Near the top of a vibratory bowl's spiral, parts arrive side by side or lying across the path. One quarter turn has to let a single file through and drop everything else back into the bowl.

The path is 20 mm wide, from radius 110 to the wall at radius 130. It is banked outward, so the parts lean on the wall. The quarters before and after yours have the full width, and yours meets them at both ends. It rises 7 mm at radius 110.

The same piece must suit four bowls, one part in each:
- flat rings of 6 mm diameter
- flat rings of 7 mm diameter
- bodies 17 mm long with a 10 mm collar
- headed pins 17.5 mm long with a 6 mm head

The long ones should travel lengthwise. The bowl is stainless steel and vibrates at 100 Hz. Number needed: 24 a year.

What decides is where a part's centre of gravity lies. A collar of 10 mm against the wall has it 5 mm out, and must stay. A body or a pin lying across has it about 8 mm out, and a second 6 mm ring 9 mm. All of those must fall. Any land between 5 and 7.5 mm sorts all four parts, and I take 6.5 mm.

The piece is a flat quarter ring of 2 mm stainless steel, tilted to gain its 7 mm. A round scallop of 40 mm radius, centred halfway along, cuts into the inner edge and leaves the land at its narrowest point. At radius 110 the cut is 68 mm long, so even the longest part loses its support completely. Both ends keep the full 20 mm and match their neighbours.

Laser cutting gives the outline in one pass. Tumbling and polishing take off burrs that would catch a part.

The model, in CadQuery:

```python
"""Large narrow flight."""

from math import cos, radians, sin
import cadquery as cq


def polar(radius, angle):
    return (radius * cos(radians(angle)), radius * sin(radians(angle)))


pot = 130
BOWL_T = 2
LAND = 6.5
SCALLOP_R = 40
FLIGHT_W = 20
FLIGHT_SEAM = 0.3

quarter = (
    cq.Workplane("XY", origin=(FLIGHT_SEAM, FLIGHT_SEAM, 0))
    .box(pot, pot, BOWL_T, centered=False)
)
scallop = (
    cq.Workplane("XY")
    .pushPoints([polar(pot - LAND - SCALLOP_R, 45)])
    .circle(SCALLOP_R)
    .extrude(BOWL_T)
)

flight = (
    cq.Workplane("XY")
    .circle(pot - 0.04)
    .circle(pot - FLIGHT_W)
    .extrude(BOWL_T)
    .intersect(quarter)
    .cut(scallop)
)

result = flight
```
